Please design the lower segment of a prosthetic thumb. Datum: the lower pin's axis, with distances toward the tip.

The palm holds that pin, 4.9 mm, in a fork with a slot of 6.6. Behind the pin, from 2.5 to 9 mm, the palm has a land at 7.4 that must stop the open thumb. The thumb tip turns on an equal pin at 25, also in a 6.6 slot. Its heel lies 8 mm below that pin, tilted 18° and higher at the back, and needs a stop too. The tip is 17.6 wide and its gripping face lies 7 mm in front of the pins.

A 0.8 mm tendon comes down the gripping side and enters the palm 6.5 in front of the pin and 8.4 below it. It pulls up to 165 N. The lower joint bends 45°, until the thumb meets a shelf on the palm that lies level with the pin, from 7 mm in front of it. The upper bends 90°. Elastic bands on the back run to posts on palm and tip, 10.5 mm from each pin.

Two forks ask for one web: 6 mm wide, with 0.3 mm of play a side, running through both pins. Round it sits a collar 18 mm wide that carries both stops. Its lower face meets the palm's land and its top slopes at 18° under the tip's heel, each with 0.04 mm of play.

The tendon must keep a lever at both joints. It runs in a groove 2.6 mm wide, which leaves 1.7 mm of web on each side. At the upper pin it rides on a round of 5 mm radius. Then it dives under a bridge in the collar, over two rounds of 2 mm radius. Where the line bends over it, the bridge is 2.2 mm thick at the lower round and 1.9 at the upper one.

Posts of 3.2 mm, 8.5 mm from each pin, hold the bands, and the back of the web is rounded where they wrap it.

It is printed in PLA for stiffness, lying on its gripping side in 0.1 mm layers, so the layers run along the web.

The model, in CadQuery:

```python
"""Thumb base."""

import math
import cadquery as cq

THUMB_W, THUMB_BASE_L = 18, 25
JOINT_R = 7  # pin to the gripping face, and to the back of the web
BACK = 9.5  # pin to the back of a digit
WEB_W, WEB_CORNER = 6, 4.5
FORK_W, FORK_DEPTH = 6.6, 8.4
KNUCKLE_STOP, HEEL_STOP, HEEL_SLOPE = 7.4, 8, 18  # pin to the faces that stop a joint from bending back
STOP_PLAY = 0.04
STOP_START = 2.5
GROOVE_W, GROOVE_FLOOR, PULLEY_R = 2.6, 3.6, 5  # the last two from the pin; the floor rises to a round about the second pin
NOSE, SADDLE = (-6.8, 10.6), (-6.4, -8)  # y, z of the two rounds that it runs on: from the first pin, and from the second; both lie inside the gripping face, so the collar's bridge is thick where it bears
BEND_R, DIVE_H, SADDLE_FRONT = 2, 1.7, -6.3
COLLAR_END = 11  # from the second pin to where the bridge's front steps back to SADDLE_FRONT
POST_D = 3.2
POST_NEAR = 8.5
POST_LIP, POST_LEAN = 0.5, 0.7
BAND_T = 1.2
COLLAR_FRONT, COLLAR_BACK, COLLAR_FULL = -7.6, (11.4, 9.2), (2.6, 3)  # its back falls from the first pin to the second
SHORT_PIN = (5.2, 14.6)
PIN_LEAD_IN = 0.3


def sin(a):
    return math.sin(math.radians(a))


def cos(a):
    return math.cos(math.radians(a))


def outline(row, angle):
    """A point of the section (z, x0, x1, y0, y1, fullness); fullness 2 is an ellipse, or (front, back)."""
    z, x0, x1, y0, y1, full = row
    mid = (y0 + y1) / 2
    back = sin(angle) > 0
    n = full[back] if isinstance(full, tuple) else full
    r = (abs(cos(angle)) ** n + abs(sin(angle)) ** n) ** (-1 / n)
    return cq.Vector((x0 + x1) / 2 + (x1 - x0) / 2 * r * cos(angle), mid + (y1 - y0) / 2 * r * sin(angle), z)


def skin(rows, points=32):
    """A smooth solid through the sections."""
    angles = [270 + 360 * k / points for k in range(points)]
    wires = [
        cq.Wire.assembleEdges(
            [cq.Edge.makeSpline([outline(row, a) for a in angles], periodic=True, parameters=list(range(points + 1)))]
        )
        for row in rows
    ]
    return cq.Workplane(obj=cq.Solid.makeLoft(wires))


def band_post(z, lip):
    """A post on the back of a joint; its lip leans along z and keeps the band on."""
    post = cq.Workplane("XZ", origin=(0, JOINT_R - 1, z)).circle(POST_D / 2).extrude(-1 - BAND_T)
    flare = (
        cq.Workplane("XZ", origin=(0, JOINT_R + BAND_T, z))
        .circle(POST_D / 2)
        .workplane(offset=JOINT_R + BAND_T - BACK)
        .center(0, POST_LEAN * lip)
        .circle(POST_D / 2 + POST_LIP)
        .loft()
    )
    return post.union(flare)


def dive(length):
    """The centres of the two rounds in a base's groove, the slope between them, and the slope at which the floor climbs to the second pin."""
    nose, saddle = cq.Vector(*NOSE), cq.Vector(SADDLE[0], length + SADDLE[1])
    climb = math.atan2(-SADDLE[1], -SADDLE[0]) - math.acos((BEND_R + DIVE_H + PULLEY_R) / math.hypot(*SADDLE))
    return nose, saddle, math.degrees(math.atan2(saddle.x - nose.x, saddle.y - nose.y)), math.degrees(climb)


width = THUMB_W
length = THUMB_BASE_L

nose, saddle, slope, climb = dive(length)
pin, up = cq.Vector(0, length), cq.Vector(cos(climb), sin(climb))


def heel(y):
    """The height of the sloping heel stop at y."""
    return length + (y * sin(HEEL_SLOPE) - HEEL_STOP - STOP_PLAY) / cos(HEEL_SLOPE)


# Collar, between the two faces that stop the joints; the front edge of its lower face meets the palm's shelf when the lower joint is fully bent
between_stops = (
    cq.Workplane("YZ")
    .polyline(
        [
            (-JOINT_R, JOINT_R + STOP_PLAY),
            (-STOP_START, JOINT_R + STOP_PLAY),
            (-STOP_START, KNUCKLE_STOP + STOP_PLAY),
            (2 * BACK, KNUCKLE_STOP + STOP_PLAY),
            (2 * BACK, heel(2 * BACK)),
            (-JOINT_R, heel(-JOINT_R)),
        ]
    )
    .close()
    .extrude(width, both=True)
)
fork = cq.Workplane("XY", origin=(0, JOINT_R, 0)).box(FORK_W, 12 - JOINT_R, length, centered=(True, False, False))
collar = (
    skin([(z, -width / 2, width / 2, COLLAR_FRONT, back, COLLAR_FULL) for z, back in zip((0, length), COLLAR_BACK)])
    .intersect(between_stops)
    .cut(fork)
)

# Web: round at the back, where the bands wrap it
pin_holes = (
    cq.Workplane("YZ")
    .pushPoints([(0, 0), (0, length)])
    .circle(SHORT_PIN[0] / 2)
    .extrude(WEB_W, both=True)
)
web = (
    cq.Workplane("XY", origin=(0, 0, length / 2))
    .box(WEB_W, 2 * JOINT_R, length + 2 * JOINT_R)
    .edges("|X and <Y")
    .fillet(WEB_CORNER)
    .edges("|X and >Y")
    .fillet(JOINT_R)
    .cut(pin_holes)
    .edges(cq.selectors.RadiusNthSelector(0))
    .chamfer(PIN_LEAD_IN)
)

# Tendon groove, which the collar bridges
middle = (nose + saddle) * 0.5
run = (saddle - nose).Length
dive_round = (
    cq.Workplane("YZ")
    .center(middle.x, middle.y)
    .slot2D(run + 2 * (BEND_R + DIVE_H), 2 * (BEND_R + DIVE_H), 90 - slope)
    .extrude(GROOVE_W / 2, both=True)
)
ramp = (
    cq.Workplane("YZ")
    .polyline([saddle, saddle + up * (BEND_R + DIVE_H), pin - up * PULLEY_R])
    .close()
    .extrude(GROOVE_W / 2, both=True)
)
pulley = cq.Workplane("YZ").center(pin.x, pin.y).circle(PULLEY_R).extrude(GROOVE_W, both=True)
bridge = (
    cq.Workplane("YZ")
    .center(middle.x, middle.y)
    .slot2D(run + 2 * BEND_R, 2 * BEND_R, 90 - slope)
    .extrude(GROOVE_W, both=True)
)
bridge_front = (
    cq.Workplane("YZ")
    .center(SADDLE_FRONT - JOINT_R / 2, length - COLLAR_END / 2)
    .rect(JOINT_R, COLLAR_END)
    .extrude(GROOVE_W / 2, both=True)
)
groove = (
    cq.Workplane("YZ")
    .center(-GROOVE_FLOOR - JOINT_R / 2, length / 2)
    .rect(JOINT_R, length + 2 * FORK_DEPTH)
    .extrude(GROOVE_W / 2, both=True)
    .union(dive_round)
    .union(ramp)
    .cut(pulley)
    .cut(bridge)
    .union(bridge_front)
)

result = (
    collar.union(web)
    .cut(groove)
    .union(band_post(POST_NEAR, 1))
    .union(band_post(length - POST_NEAR, -1))
)
```
